A soft lithium pack is strapped against a metal plate on a robot's back. Two screw heads stick out of the plate behind it and could dent or pierce the pack in a fall. This part keeps them apart.

- Pack: 68 wide, 35 high and 19 thick, 105 g, centred on the datum, which is the middle of its rear face.
- Screw heads: 5.6 mm across and 2.4 mm high, 10.5 mm to each side of the datum and 11 mm above it.
- From the plate to the inside of the rear cover there are 28 mm for this part, the pack and its strap.
- It must stay in place while the pack is changed.
- 1,500 a year, indoor use.

The pack must never bear on the screw heads, even when a fall squeezes whatever lies between. Foam spreads the strap's pull over the pack's face, and a self-adhesive back keeps it on the plate when the pack comes out.

I make it 5 mm thick. The heads stand 2.4 high, so the foam can be squeezed by half, to 2.5, but no further. Plate to pack's outer face is then 24 mm, which leaves 4 for the strap under the cover.

A soft foam would go flat in a fall and let the pack onto the heads. It must be a firm closed-cell foam that takes at least 0.4 MPa to squeeze by half. On the pad's 2,225 mm² that is 890 N, and with a force that rises evenly the foam takes up 1.1 J over those 2.5 mm. The 105 g pack brings 0.77 J from a table 0.75 m high.

Two holes of 7 mm go over the 5.6 heads with 0.7 all round. Without them the foam would ride up on the heads and press the pack at just those two points.

The outline, 66 by 35, stays within the pack's, and its corners have a radius of 3. A flat shape with two round holes is one stroke of a steel-rule die.

The model, in CadQuery:

```python
"""Battery pad. Origin on the plate, 5 mm from the datum on the pack's rear face; y up, z toward the pack."""

import cadquery as cq

DECK_SCREW = (10.5, 81.5)
BATTERY_Z = 70.5
BATTERY_PAD, PAD_HOLE = (66, 35, 5), 7  # keeps the pack off the frame screws


def both_sides(points):
    return [(side * x, y) for x, y in points for side in (-1, 1)]


pad = (
    cq.Workplane("XY")
    .box(*BATTERY_PAD, centered=(True, True, False))
    .edges("|Z")
    .fillet(3)
    .cut(
        cq.Workplane("XY")
        .pushPoints(both_sides([(DECK_SCREW[0], DECK_SCREW[1] - BATTERY_Z)]))
        .circle(PAD_HOLE / 2)
        .extrude(BATTERY_PAD[2])
    )
)

result = pad
```
